Design the tipping tub of a garden cart: at least 35 litres, 1,000 N of wet soil, frost and sun.

Datum is the pivot axis, x rearward, z up. The tub turns on 16 mm steel bushes in its sides, with up to 500 N each. Rails flank it with inner faces at y = ±145, reaching z = 12 and out to y = ±160. The floor rests at z = -16 on cross members at x = -385 and -151. Bolt heads 7 mm high stand on the front one at y = ±100.

M8 bolts pass the floor at (-436, ±65) for the latch, where 300 N lifts, at (-80, ±56) and at (108, ±62). Tyres reach up to z = -36.

Tipped by 85 degrees, the load must slide out over the tail, with the ground 272 mm below the pivot. Width limit 540 mm. 50,000 a year.

The rails force a narrow foot, while the volume needs width. The sides therefore step out just above the rails, at z = 14, and again at 86, to 478 mm over the rim. That gives about 40 litres.

Injection-moulded PP suits the volume and does not rust; I would order an impact grade for frost, with carbon black and a UV stabiliser for the sun, as plain PP turns brittle outdoors. Walls are 2.8 mm. The floor and lowest band are 4 mm, as they hold the bolts and pivots: 500 N on 16 x 4 mm is 7.8 MPa.

Three channels, 14 mm deep, run along the floor. They stiffen it, and the outer two clear the bolt heads. The lower two bands of the tail slope so that, tipped, they fall more than 30 degrees towards the mouth. The tail then clears the ground by about 33 mm. Its top band falls only 4 degrees, so the last of the soil stays on it and has to be scraped out. That misses the brief. The tail must instead run without steps from x = 130 at the floor to 246 at the rim: 116 mm in 165 is 35 degrees, which falls 30 degrees when tipped. It then clears the ground by about 23 mm, and the tub loses only about half a litre.

A turned rim with 20 thin gussets stiffens the edge. All walls lean outward, so the tub draws from its mould. The pivot holes are drilled.

CAD program (CadQuery, mm):

```python
"""Tub."""

from math import cos, hypot, radians, tan
import cadquery as cq

M8_HOLE = 8.5
FLOOR_Z, LEDGE_Z, STEP_Z, TOP_Z, LEDGE_R = -16, 14, 86, 149, 1.2
WALL, FLOOR_T = 2.8, 4  # the floor and the lowest band, which take all the bolts, are thicker
BANDS = [((FLOOR_Z, -467, 130, 141.5, 22), (LEDGE_Z, -469, 157, 142.5, 26), 5),
         ((LEDGE_Z, -479, 162, 168, 44), (STEP_Z, -507, 217, 197, 70), 9),
         ((STEP_Z, -515, 226, 206, 78), (TOP_Z, -526, 236, 224, 88), 6)]
LIP_W, LIP_H, LIP_R, LIP_DRAFT = 15, 14, 8, 4
GUSSET_T, SIDE_GUSSETS, SIDE_GUSSET_PITCH, END_GUSSETS, END_GUSSET_PITCH = 1.4, 6, 114, 4, 86
GROOVE_PITCH, GROOVE_W, GROOVE_LEAN = 100, 32, 25
GROOVE_H = 14
PAD_X, PAD_L, PAD_Z, PAD_H, PAD_T = -183, 124, 97, 28, 2
PIVOT_HOLE = 16.5
PIVOT_L = 8.5
RAIL_Y = 145
REAR_BRACKET_X = 108
REAR_BOLT_Y = 62
BRACE_X = -80
BRACE_Y = 56
LATCH_BOLT_X = -436
LATCH_BOLT_Y = 65
SIDES = (-1, 1)


def band_size(band, z, inset):
    """Front, rear, half width and corner radius at height z on one band, set in square to its sloping walls."""
    foot, top, _ = band
    slopes = [(b - a) / (top[0] - foot[0]) for a, b in zip(foot, top)]
    _, front, rear, half, radius = [a + s * (z - foot[0]) for a, s in zip(foot, slopes)]
    return (front + inset * hypot(1, slopes[1]), rear - inset * hypot(1, slopes[2]),
            half - inset * hypot(1, slopes[3]), radius - inset)


def band_section(band, z, inset):
    """The tub's outline at height z on one band."""
    front, rear, half, radius = band_size(band, z, inset)
    section = cq.Sketch().rect(rear - front, 2 * half).vertices().fillet(radius)
    return section.moved(cq.Location(cq.Vector((front + rear) / 2, 0, z)))


def tub_body(inset):
    """The tub as a solid: its outside at inset 0, the room in it at inset WALL."""
    floor = inset * FLOOR_T / WALL
    body = cq.Workplane("XY")
    for band, skin in zip(BANDS, (floor, inset, inset)):
        sections = [band_section(band, z, skin) for z in (band[0][0] + skin, band[1][0] + inset)]
        tier = cq.Workplane("XY").placeSketch(*sections).loft(ruled=True)
        body = body.union(tier.faces("<Z").edges().fillet(band[2] - skin))
    for foot, _, _ in BANDS[1:]:
        ledge_z = foot[0] + inset
        ledge = body.faces("|Z").filter(lambda f: abs(f.Center().z - ledge_z) < 0.01).val()
        body = body.newObject(ledge.innerWires()[0].Edges()).fillet(LEDGE_R + inset)

    # label pads, which run out upward so that they draw
    low, high = PAD_Z + inset, PAD_Z + PAD_H
    low_y, high_y = [band_size(BANDS[-1], z, inset)[2] + PAD_T for z in (low, high)]
    half = [(low_y, low), (high_y, high), (high_y + 0.3, high + 10)]
    pads = (
        cq.Workplane("YZ", origin=(PAD_X - PAD_L / 2 + inset, 0, 0))
        .polyline(half + [(-y, z) for y, z in half[::-1]])
        .close()
        .extrude(PAD_L - 2 * inset)
    )
    body = body.union(pads)

    mouth = GROOVE_W / 2 + floor / cos(radians(GROOVE_LEAN))
    rise = GROOVE_H + floor
    crest = mouth - rise * tan(radians(GROOVE_LEAN))
    reach = -BANDS[-1][1][1]
    groove = (
        cq.Workplane("YZ", origin=(-reach, 0, FLOOR_Z))
        .polyline([(-mouth, 0), (mouth, 0), (crest, rise), (-crest, rise)])
        .close()
        .extrude(2 * reach)
        .edges("|X and >Z")
        .fillet(1.5 + floor)
    )
    for k in (-1, 0, 1):
        body = body.cut(groove.translate((0, k * GROOVE_PITCH, 0)))
    return body


def lip_body(inset):
    """The turned rim as a solid: its outside at inset 0, the hollow under it at inset WALL."""
    _, front, rear, half, radius = BANDS[-1][1]
    width = LIP_W - inset
    rim = cq.Sketch().rect(rear - front + 2 * width, 2 * (half + width)).vertices().fillet(radius + width)
    return (
        cq.Workplane("XY", origin=((front + rear) / 2, 0, TOP_Z - LIP_H))
        .placeSketch(rim)
        .extrude(LIP_H - inset, taper=LIP_DRAFT)
        .faces(">Z")
        .edges()
        .fillet(LIP_R - inset)
    )


def tub_bolts():
    return [(x, side * y) for x, y in ((LATCH_BOLT_X, LATCH_BOLT_Y), (REAR_BRACKET_X, REAR_BOLT_Y), (BRACE_X, BRACE_Y)) for side in SIDES]


pivot_holes = True

_, front, rear, half, _ = BANDS[-1][1]
tub = lip_body(0).cut(lip_body(WALL))
for bar, grid in (((GUSSET_T, 3 * half), (SIDE_GUSSET_PITCH, 1, SIDE_GUSSETS, 1)), ((rear - front + half, GUSSET_T), (1, END_GUSSET_PITCH, 1, END_GUSSETS))):
    # gussets tie the turned rim to the wall
    gussets = (
        cq.Workplane("XY", origin=((front + rear) / 2, 0, TOP_Z - LIP_H + 1))
        .rarray(*grid)
        .rect(*bar)
        .extrude(LIP_H, taper=-1)
        .intersect(lip_body(WALL / 2))
    )
    tub = tub.union(gussets)
tub = tub.union(tub_body(0)).cut(tub_body(WALL))
tub = tub.newObject(tub.faces(">Z").val().innerWires()[0].Edges()).fillet(WALL)

bolt_holes = (
    cq.Workplane("XY", origin=(0, 0, FLOOR_Z - 2 * FLOOR_T))
    .pushPoints(tub_bolts())
    .circle(M8_HOLE / 2)
    .extrude(4 * FLOOR_T)
)
tub = tub.cut(bolt_holes)
if pivot_holes:
    for side in SIDES:
        pivot = cq.Workplane("XZ", origin=(0, side * RAIL_Y + PIVOT_L, 0)).circle(PIVOT_HOLE / 2).extrude(2 * PIVOT_L)
        tub = tub.cut(pivot)

result = tub
```
